Design the body of a robot changer's tool half. Zero: front face, on the axis.

Front: a steel ring, 145.95 mm across, reaches 11 mm deep, with a 6 mm dowel at (66, 0) and M6 threads at 65 mm radius, 15° and every 60°. A 112 mm boss enters 25.8 mm. Guide pins, 16 mm, stand at (61.5, 62.5) and (-63, -60).

Back, 35 mm down: ISO 9409-1-125-6-M10, pin at 180°, screws at 30° and every 60° into the ring.

Service blocks on 8 mm sleeves:
- top and bottom: 15 mm deep, M5 at (±12.5, ±85), (±62.5, ±85)
- x -80: M4 at y ±23, ±69, 10 mm deep
- x 80: M4 at y 23, 69, 16 mm deep

Oil and valve springs push the bottom block back with 4.9 kN at y -117.

Loads: 4.5 kN pull, 1,400 Nm bending, 1,300 Nm twist; -35 to 80 °C; 300 a year.

The tool's M10 screws pass through 10.5 mm holes into the steel ring, so the body is clamped between tool and ring and no aluminium thread carries the tool. That allows aluminium 7075-T6, milled from plate and anodised with the fits masked.

A 146 mm recess holds the ring, with 24 mm of metal behind it at the screws. The 112.8 mm bore clears the boss by 0.4 mm a side and 0.7 mm at its end. Each guide pin sits 17.5 mm deep and is screwed from behind.

The top and bottom blocks rest on ledges 15 mm below the front, with 8 mm seats for their sleeves. The bottom ledge runs 8 mm further out, to y = -98. If it ended at -90, the oil would tip its block about an edge 5 mm from the screws: 4.9 x 27 / 5 / 4 = 6.6 kN on each. Now it is 4.9 x 19 / 13 / 4 = 1.8 kN.

CAD program (build123d, mm):

```python
"""Tool body."""

from collections import namedtuple
from math import cos, radians, sin, tan
from build123d import *

UP = (0, 0, 1)
DOWN = (0, 0, -1)
BELOW = (Align.CENTER, Align.CENTER, Align.MAX)
Tap = namedtuple("Tap", "d pitch core depth drilled")
Bore = namedtuple("Bore", "d depth")
Pocket = namedtuple("Pocket", "x y length width corner depth")


def circle_of(d, angles, z=0):
    return [(d / 2 * cos(radians(a)), d / 2 * sin(radians(a)), z) for a in angles]


Half = namedtuple("Half", "index hand thick side_row vacuum_t vacuum_row pilot_rows signal_t signal_reach signal_row socket_row room_x")
TOOL = Half(1, -1, 33, 10, 41, 23, (30, 14), 35, 36, 16, 21, 8)
FLATS = range(30, 360, 60)
REAM_ROOM = 0.6
BODY_W, BODY_H, FACE_H = 160, 180, 159
RECESS = Bore(146, 11)
LEDGE_DEPTH, LEDGE_Y, LEDGE_PITCH, SIDE_PITCH = 15, 85, 25, 46
TOE_L = 8
TOE_T = 16
TOE_R = 10
LEDGE_X = [(k - 2.5) * LEDGE_PITCH for k in range(6)]
LEDGE_HOLES = [(x, y, -LEDGE_DEPTH) for y in (LEDGE_Y, -LEDGE_Y) for x in LEDGE_X]
SIDE_Y = [(k - 1.5) * SIDE_PITCH for k in range(4)]
LEDGE_TAP, SIDE_TAP = Tap(5, 0.8, 4.2, 13.5, 15), Tap(4, 0.7, 3.3, 7.7, 8.8)
SLEEVE_SEAT = Bore(8, 1.5)
LABEL, LABEL_TURN = Pocket(-61, -61, 18, 28, 2.5, 0.4), 45
GUIDES = (-61.5, 62.5), (63, -60)  # not opposite each other: a tool that is turned round stops on the boss
DOWEL_SEAT = Bore(5.98, 6.5)
DOWEL_AT = (66, 0, -RECESS.depth)
ISO_CIRCLE = 125
ISO_PILOT = 80
ISO_PIN = Bore(10, 11)
ISO_CLOSE = 10.5
ISO_RIM_D, ISO_RIM_H, ISO_LEAD = 159.95, 2, 1
TOOL_FACE = -TOOL.thick - ISO_RIM_H
TOOL_BOLTS = circle_of(ISO_CIRCLE, FLATS, TOOL_FACE)  # they pass the tool body and screw into the steel ring
TOOL_PIN = circle_of(ISO_CIRCLE, [180], TOOL_FACE)  # in line with the robot's when docked
BOSS_D = 112
FLANGE_CIRCLE = 130
RING_SCREWS, RING_HEAD = circle_of(FLANGE_CIRCLE, range(15, 360, 60), -RECESS.depth), Bore(11, 14)
BOSS_ROOM, BOSS_ROOM_R = Bore(BOSS_D + 0.8, 26.5), 2
PIN_COLLAR = Bore(19, 2)
PIN_SEAT = Bore(16, 18)
PIN_HEAD = Bore(11, 7)
CLEAR = {2.5: 2.7, 3: 3.4, 4: 4.5, 5: 5.5, 6: 6.6}


def guides(half, z=0):
    return [(half.hand * x, y, z) for x, y in GUIDES]


def side_holes(half, side):
    """The module holes of a body: side 1 takes the air module, side -1 the signal module."""
    return [(side * half.hand * BODY_W / 2, y, -(half.signal_row if side < 0 < y else half.side_row)) for y in SIDE_Y]


def at_z(points, z):
    return [(p[0], p[1], z) for p in points]


def mouths(points, way=UP):
    return Locations(*[Plane(p, z_dir=way) for p in points])


def counterbore(d, depth):
    Cylinder(d / 2, depth, align=BELOW, mode=Mode.SUBTRACT)


def drill(d, depth):
    add(turned([(0, 0), (d, 0), (d, -depth), (0, -depth - d / 2 * tan(radians(20)))]), mode=Mode.SUBTRACT)


def ream(d, depth):
    counterbore(d, depth)
    drill(round(d) - 0.2, depth + REAM_ROOM)


def tap(thread):
    counterbore(thread.d, thread.depth)
    drill(thread.core, thread.drilled)


def turned(profile):
    """A solid of revolution about z, from (diameter, z) corners."""
    with BuildPart() as part:
        with BuildSketch(Plane.XZ):
            Polygon(*[(d / 2, z) for d, z in profile], align=None)
        revolve(axis=Axis.Z)
    return part.part


def slab(size, gap=0):
    with BuildPart() as part:
        with BuildSketch():
            RectangleRounded(size.length - gap, size.width - gap, size.corner - gap / 2)
        extrude(amount=-size.depth)
    return part.part


def body_plate(half):
    with BuildPart() as part:
        Box(BODY_W, FACE_H, LEDGE_DEPTH, align=BELOW)
        with Locations((0, 0, -LEDGE_DEPTH)):
            Box(BODY_W, BODY_H, half.thick - LEDGE_DEPTH, align=BELOW)
        with BuildSketch(Plane((0, -BODY_H / 2, -LEDGE_DEPTH))):
            Rectangle(BODY_W, TOE_L, align=(Align.CENTER, Align.MAX))
            with Locations((-BODY_W / 2, -TOE_R), (BODY_W / 2, -TOE_R)):
                SlotCenterToCenter(2 * TOE_R, 2 * TOE_R, mode=Mode.SUBTRACT)
        extrude(amount=-TOE_T)
        counterbore(*RECESS)
        with Locations(Location((half.hand * LABEL.x, LABEL.y, 0), half.hand * LABEL_TURN)):
            add(slab(LABEL), mode=Mode.SUBTRACT)
        with mouths([DOWEL_AT]):
            ream(*DOWEL_SEAT)
        with mouths(LEDGE_HOLES):
            counterbore(*SLEEVE_SEAT)
            tap(LEDGE_TAP)
        for side in (1, -1):
            with mouths(side_holes(half, side), (side * half.hand, 0, 0)):
                counterbore(*SLEEVE_SEAT)
                tap(SIDE_TAP)
    return part.part


with BuildPart() as part:
    add(body_plate(TOOL))
    counterbore(*BOSS_ROOM)
    fillet(part.edges(Select.LAST).sort_by(Axis.Z)[0], BOSS_ROOM_R)
    with Locations((0, 0, -TOOL.thick)):
        Cylinder(ISO_RIM_D / 2, ISO_RIM_H, align=BELOW)
    counterbore(ISO_PILOT, -TOOL_FACE)
    chamfer(part.edges(Select.LAST).sort_by(Axis.Z)[0], ISO_LEAD)
    with mouths(guides(TOOL)):
        counterbore(*PIN_COLLAR)
        counterbore(*PIN_SEAT)
    with mouths(guides(TOOL, -TOOL.thick), DOWN):
        counterbore(*PIN_HEAD)
        counterbore(CLEAR[6], TOOL.thick)
    with mouths(at_z(RING_SCREWS, TOOL_FACE), DOWN):
        counterbore(*RING_HEAD)
        counterbore(CLEAR[6], TOOL.thick)
    with mouths(TOOL_BOLTS, DOWN):
        counterbore(ISO_CLOSE, TOOL.thick)
    with mouths(TOOL_PIN, DOWN):
        ream(*ISO_PIN)

result = part.part
```
